Design the rear shell of a hand pipette, which the palm closes round. Dimensions are in mm; heights start at its lower rim, depths at the vertical axis, front negative.

- Frame, entering from below: a flange 25 across presses the shell up from height 10 against the front panel. Above it the frame narrows from 24 across to 22.5 at height 95.
- Front panel: in side view its edge runs through (−16, 19.5), (−7.5, 25), (−9.4, 48), (−9.2, 81.5) and (16, 88.5). Both are flush outside, 27.4 wide at the foot, 25.8 at height 81.
- Rear bezel: 15.84 wide, heights 22.6 to 47.4, depths 10.8 to 13. Its toe hooks inside the lower edge. Two arms, 13.2 over, have barbs 14.3 over that catch inside at depth 9.35.

The frame takes the thumb's push. Autoclaved at 121 °C, wiped with ethanol. 20,000 a year.

The shell has to be clamped between flange and panel, hold the bezel and survive steam. I mould it in glass-filled PP, which resists ethanol and keeps its shape at 121 °C better than plain PP.

It is a closed ring up to the panel's edge, about 21 mm high at the front, and an open trough above. The bore is 25.2 mm at height 10 and steps in to 24.3 mm, so the 25 mm flange bears on 0.35 mm of a shoulder 0.45 mm wide. From there it narrows by half a degree a side. One long core can then draw out of the foot, and the frame slides in the same way. Above the step the side walls are about 1.5 mm.

The back is flattened to depth 13, level with the bezel's face. The bezel's recess is 16 mm wide, with an opening of 13.4 mm through its floor. That leaves a 1.3 mm ledge on each side, and each barb catches 0.45 mm behind it.

CAD program (CadQuery, mm):

```python
"""Handle."""

import cadquery as cq
from math import cos, radians, sin

HANDLE_L = 97.5
ROWS = [  # half width, front, back, fullness of front and back, at even steps from foot to top
    (13.7, 13.7, 13.7, 2.0, 2.0), (13.75, 13.8, 14.1, 2.0, 2.1), (13.7, 14.0, 14.1, 2.1, 2.15),
    (13.4, 14.2, 13.8, 2.2, 2.15), (13.1, 14.4, 13.5, 2.3, 2.1), (12.9, 14.5, 13.2, 2.35, 2.1),
    (12.8, 14.5, 13.0, 2.35, 2.0)]
SEAM = [(-16, 19.5), (-7.5, 25, 2.5), (-9.4, 48, 120), (-9.2, 81.5, 6), (16, 88.5)]  # panel's edge in side view
STEP_H, FOOT_BORE, ROOM_LOW, ROOM_TOP, DECK_T = 10, 12.6, 12.15, 11.35, 2
BACK_Y, BEZEL_W, BEZEL_L, BEZEL_H, BEZEL_SEAT = 13, 16, 25, 22.5, 10.8
RAIL_X = 5.7
RAIL_T = 0.9


def outline(plane, *points):
    """A closed sketch through (u, v) or (u, v, corner radius)."""
    sketch = cq.Sketch().polygon([p[:2] for p in points + points[:1]])
    for u, v, radius in (p for p in points if len(p) == 3):
        sketch = sketch.reset().vertices(cq.selectors.NearestToPointSelector((u, v, 0))).fillet(radius)
    return plane.placeSketch(sketch.reset())


def profile(*points):
    """The half section (r, z) of a round piece."""
    return cq.Workplane("XZ").polyline(points).close()


def facing(y):
    """An upright plane at y, with x and height as its axes; it looks to the front."""
    return cq.Workplane("XZ", origin=(0, y, 0))


def section(height, width, front, back, full_front, full_back):
    points = []
    for angle in map(radians, range(0, 360, 15)):
        depth, power = (back, 2 / full_back) if cos(angle) > 0 else (front, 2 / full_front)
        u, v = -sin(angle), cos(angle)
        reach = (abs(u / width) ** (2 / power) + abs(v / depth) ** (2 / power)) ** (-power / 2)
        points.append(cq.Vector(reach * u, reach * v, height))
    edge = cq.Edge.makeSpline(points, periodic=True, parameters=list(range(25)))
    return cq.Wire.assembleEdges([edge])


def grip():
    """The outer body that handle and panel share."""
    sections = [section(k * HANDLE_L / (len(ROWS) - 1), *row) for k, row in enumerate(ROWS)]
    return cq.Workplane(obj=cq.Solid.makeLoft(sections))


def room(top):
    """The inside of handle and panel, up to a height."""
    r = ROOM_LOW + (ROOM_TOP - ROOM_LOW) * (top - STEP_H) / (HANDLE_L - DECK_T - STEP_H)
    return profile((0, 0), (FOOT_BORE + 0.1, 0), (FOOT_BORE, STEP_H), (ROOM_LOW, STEP_H), (r, top), (0, top))


def panel_side():
    """All that lies on the panel's side of the seam."""
    side = cq.Workplane("YZ", origin=(-20, 0, 0))
    return outline(side, *SEAM, (40, 95), (40, 130), (-40, 130), (-40, 15)).extrude(40)


def bezel_outline(y):
    x, low, top = BEZEL_W / 2, BEZEL_H, BEZEL_H + BEZEL_L
    return outline(facing(y), (-x, low, 5.5), (x, low, 5.5), (x, top, 3.5), (-x, top, 3.5))


# the flatter back, which ends in a crescent
scoop = (
    profile((23.5, 14), (22, BEZEL_H - 0.5), (22, 49), (23, 64), (26, 64), (26, 14))
    .revolve(360, (0, 0, 0), (0, 1, 0))
    .translate((0, BACK_Y - 22, 0))
)

bezel_opening = (
    bezel_outline(BEZEL_SEAT)
    .extrude(2)
    .intersect(cq.Workplane("XY").box(2 * (RAIL_X + RAIL_T + 0.1), 30, 120))
)

handle = (
    grip()
    .cut(room(HANDLE_L).revolve(360, (0, 0, 0), (0, 1, 0)))
    .cut(panel_side())
    .cut(scoop)
    .cut(bezel_outline(BEZEL_SEAT).extrude(-4))
    .cut(bezel_opening)
)

result = handle
```
